Each bucket of a swing-out centrifuge rotor hangs on two short pins, one on either side. A rotor has eight, so plan for 8,000 a year.

Measure outward from the bucket's middle plane, along the pin's axis. The rotor's aluminium prong reaches from 56 to 82 mm and has an 18 mm bore right through. The aluminium bucket has a groove 22 mm wide with a round closed end; the groove's floor is at 50 mm and its mouth at 55.5 mm. The bucket is lifted on and off from above, and swings through 90° on every run.

The pin's axis passes 114 mm from the rotor's axis, at right angles to the radius. At 4,000 rpm each pin carries 8.6 kN, pulling away from the rotor's axis. No pin may work loose at speed.

Buckets return wet from the autoclave, and the rotor is wiped with 70% ethanol. The works cannot solution-treat metal.

At speed the pin is thrown outward along its own axis as well: 0.068 kg x 419² x 0.065 m = 780 N. I therefore put a head on the inner end, between prong and bucket. The pin slides in from the bucket's side, and spinning presses its shoulder against the prong. Retaining compound in the 0.03 mm play holds it at rest.

The head is 21.8 mm across, to fit the 22 mm groove, and ends 0.3 mm short of the groove's floor. The bucket bears on 5.2 mm of it: 8,600/(5.2 x 21.8) = 76 MPa. This load acts only 3.1 mm from the prong, so the 18 mm shank sees 8,600 x 3.1/570 = 47 MPa in bending. The shank is 26 mm long, flush with the prong, with a chamfer to lead it in.

Stainless 17-4PH stands steam and ethanol. It is turned, then aged to 40 HRC without solution treatment, so that it wears little as the buckets swing. Shank and head are ground last.

CAD program (FreeCAD, mm):

```python
"""Pivot pin. Slid into a prong up to its head, which carries the bucket. Spinning presses it home.
z runs outward along the pin's axis from the prong's inner face, 56 mm from the bucket's middle plane."""

import FreeCAD as App
import Part
from FreeCAD import Vector

FORK_GAP = 56
PRONG = 26
PIN_D = 18
PIN_HEAD = 22
PIN_PLAY = 0.03
BUCKET = (78, 100)

r, head, tip = (PIN_D - PIN_PLAY) / 2, PIN_HEAD / 2 - 0.1, BUCKET[1] / 2 + 0.3 - FORK_GAP

result = Part.makeCylinder(head, -tip, Vector(0, 0, tip)).multiFuse([
    Part.makeCylinder(r, PRONG - 1.5),
    Part.makeCone(r, r - 0.5, 1.5, Vector(0, 0, PRONG - 1.5)),
]).removeSplitter()
Part.show(result)
```
